The steering frame of a hanging lifting tool has two uprights, joined at mid-height by a 25 mm steel crossbar. On each end sits a 20 mm square steel bracket, centred 350 mm from the crossbar's axis, which holds a handle 84 mm to the side; a jerk there reaches 200 N in any direction. Two button boxes with saddles for a 25 mm round are centred 258 mm above and 263 mm below the crossbar, each on two M5 bolts 25 mm above and below its centre. About eight thin wires must pass from box to box out of harm's way, through openings 50 mm from each box's centre towards the crossbar. Fifty uprights are needed a year.

Wires protected along the whole way ask for a hollow member, and the saddles fix its outside at 25 mm. I saw S355 tube with a 2 mm wall to 680 mm, so the brackets sit on its ends, and weld it into the frame.

At the crossbar, 200 N × 350 mm = 70 N m. Divided by 770 mm³ that is 91 MPa, about a quarter of the yield stress, so a thicker wall would only add mass to a tool that is moved by hand. The 21 mm bore takes the wires easily.

Four 5.5 mm holes go right through for the box bolts. The two wire openings are 12 mm and cut only the front wall. The upper one, the nearer to the crossbar, sees about 63 MPa, less than the crossbar joint. All holes are drilled in one jig, and the same piece serves left and right.

The model, in FreeCAD:

```python
"""Upright."""

import FreeCAD as App
import Part
from FreeCAD import Vector

BACK = Vector(0, 1, 0)
SIDES = (-1, 1)
CLEAR = {2.5: 2.7, 3: 3.4, 4: 4.5, 5: 5.5, 6: 6.6, 8: 9, 10: 11}
TUBE_D = 25
TUBE_WALL = 2
UPRIGHT_L = 680
BOX_Z = (258, -263)
BOX_BOLT = 25
BOX_WIRE_AT = 50
BOX_WIRE_D = 12
WIRE_HOLES_Z = (BOX_Z[0] - BOX_WIRE_AT, BOX_Z[1] + BOX_WIRE_AT)
OVERRUN = 1  # the drills start and end clear of the tube


def ring(outside, bore, length):
    base = Vector(0, 0, -length / 2)
    outer = Part.makeCylinder(outside / 2, length, base)
    inner = Part.makeCylinder(bore / 2, length + 2 * OVERRUN, base - Vector(0, 0, OVERRUN))
    return outer.cut(inner)


def hole_shape(z, d, depth):
    return Part.makeCylinder(d / 2, depth + 2 * OVERRUN, Vector(0, -TUBE_D / 2 - OVERRUN, z), BACK)


UPRIGHT_HOLES = [
    *(hole_shape(z + s * BOX_BOLT, CLEAR[5], TUBE_D) for z in BOX_Z for s in SIDES),
    *(hole_shape(z, BOX_WIRE_D, 5) for z in WIRE_HOLES_Z),
]

tube = ring(TUBE_D, TUBE_D - 2 * TUBE_WALL, UPRIGHT_L)
tube = tube.cut(UPRIGHT_HOLES)

result = tube
Part.show(result)
```
